We need the middle body of a water-cooled servo motor. It holds the stator and passes its heat to the water. Measure from its front face, on the shaft axis, with y up.

The end shields stand 125 apart and centre in the housing with 5 long spigots for a 135 bore. The steel stator is 135.09 outside and 114 long, in the middle. Its lowest groove is 4.2 wide with its floor at radius 62.5; two M6 screws with 4 mm dogs enter it at 33 and 93. Eight 8 mm water tubes run through at (±69, ±26) and (±26, ±69), and eight M6 tie screws at (±67.5, ±41.5) and (±41.5, ±67.5). The tubes slide in with 0.1 of play and are then expanded from inside.

Keep 8.5 mm clear round four lines on the diagonals at radius 82.5, for the mounting screws' key. Stay within 85 of the axis to each side.

Peak torque is 85 N m, and the stator may warm by 60 K. 2,000 a year.

Everything but the dog screws runs straight through, so the part is an extrusion in 6063-T6 with the tube and tie ways already in it. It is sawn over length, faced to 125 and bored to 135, and the tube ways are drilled to 8.1. At 8, the tubes' own size, they would leave no play for the tubes to slide in. A 0.5 chamfer at each end of the bore leads in the stator and the spigots.

The tube ways leave 2.2 mm of metal to the bore, a short path for the heat. The tie ways are 7 mm, an easy passage for M6. The four corners are cut back to channels with a 7 mm radius. They give the mounting key over 9 mm of room and still leave 4.7 mm of wall to the bore.

The stator is shrunk in with 0.09 mm of interference. Aluminium outgrows steel by about the same amount at 60 K (135 x 11e-6 x 60), so the grip can't be trusted when hot. Two M6 holes from below take the dog screws, which then carry the torque.

The model, in FreeCAD:

```python
"""Housing. Its z runs from the motor's flange face, so the housing's own front face is at z = 92."""

import math
import FreeCAD as App
import Part
from FreeCAD import Vector

HOUSING_START = 92
HOUSING_END = 217
CROWN = 77.5  # axis to the middle of a side
SAG = 2.5  # a side falls by this toward its edges
ARM = 49  # half the width of a side
CHANNEL_R = 7
EDGE_R = 1.5
RECESS_HALF = 28
RECESS_FLOOR = 75.8
LEAD_IN = 0.5
SIDES = (0, 90, 180, 270)
TUBE_AT = (69, 26)
TUBE_WAY = 8.1  # as drilled, so that the 8 mm tubes slide in
TIE_AT = (67.5, 41.5)
TIE_WAY = 7  # as extruded
STATOR_D = 135
LEAD_GROOVE_FLOOR = 62.5
DOGS_AT = (125, 185)  # set screws from below key the stator, since a hot housing loosens its grip

LENGTH = HOUSING_END - HOUSING_START


def polar(radius, angle):
    return radius * math.cos(math.radians(angle)), radius * math.sin(math.radians(angle))


def turned(point, angle):
    c, s = polar(1, angle)
    return point[0] * c - point[1] * s, point[0] * s + point[1] * c


def eightfold(point):
    """A pair of places on each of the four sides."""
    return [turned((point[0], way * point[1]), a) for a in SIDES for way in (1, -1)]


def lengthwise(shape):
    """The edges that run from end to end, each with its distance from the axis along x or y."""
    middle = HOUSING_START + LENGTH / 2
    return [(e, max(abs(e.CenterOfMass.x), abs(e.CenterOfMass.y)))
            for e in shape.Edges if abs(e.CenterOfMass.z - middle) < 1]


def section():
    """The body's cross: crowned sides, a channel in each corner and a recess left and right."""
    edges = []
    for a in SIDES:
        start, top, end, corner, following = [
            Vector(*turned(p, a), HOUSING_START)
            for p in ((CROWN - SAG, -ARM), (CROWN, 0), (CROWN - SAG, ARM), (ARM, ARM), (ARM, CROWN - SAG))
        ]
        edges.append(Part.Arc(start, top, end).toShape())
        edges.append(Part.LineSegment(end, corner).toShape())
        edges.append(Part.LineSegment(corner, following).toShape())
    cross = Part.Face(Part.Wire(edges)).extrude(Vector(0, 0, LENGTH))
    cross = cross.makeFillet(CHANNEL_R, [e for e, away in lengthwise(cross) if away < ARM + 1])
    cross = cross.makeFillet(EDGE_R + 0.5, [e for e, away in lengthwise(cross) if away > CROWN - SAG - 1])

    recesses = []
    floor, half = RECESS_FLOOR, RECESS_HALF
    for way in (1, -1):
        points = [Vector(way * x, way * y, HOUSING_START)
                  for x, y in ((floor, 1 - half), (floor + 3, -half - 2), (floor + 3, half + 2), (floor, half - 1))]
        outline = Part.makePolygon(points + points[:1])
        recesses.append(Part.Face(outline).extrude(Vector(0, 0, LENGTH)))
    return cross.cut(recesses)


TUBES = eightfold(TUBE_AT)
TIES = eightfold(TIE_AT)


def make_housing():
    ways = [Part.makeCylinder(TUBE_WAY / 2, LENGTH, Vector(x, y, HOUSING_START)) for x, y in TUBES]
    ways += [Part.makeCylinder(TIE_WAY / 2, LENGTH, Vector(x, y, HOUSING_START)) for x, y in TIES]
    ways.append(Part.makeCylinder(STATOR_D / 2, LENGTH, Vector(0, 0, HOUSING_START)))
    housing = section().cut(ways)

    rims = [e for e in housing.Edges
            if isinstance(e.Curve, Part.Circle) and abs(e.Curve.Radius - STATOR_D / 2) < 0.01]
    housing = housing.makeChamfer(LEAD_IN, rims)

    # the drills start 1 mm outside the crown
    dogs = [Part.makeCylinder(6 / 2, CROWN + 1 - LEAD_GROOVE_FLOOR, Vector(0, -CROWN - 1, station), Vector(0, 1, 0))
            for station in DOGS_AT]
    return housing.cut(dogs)


result = make_housing()
Part.show(result)
```
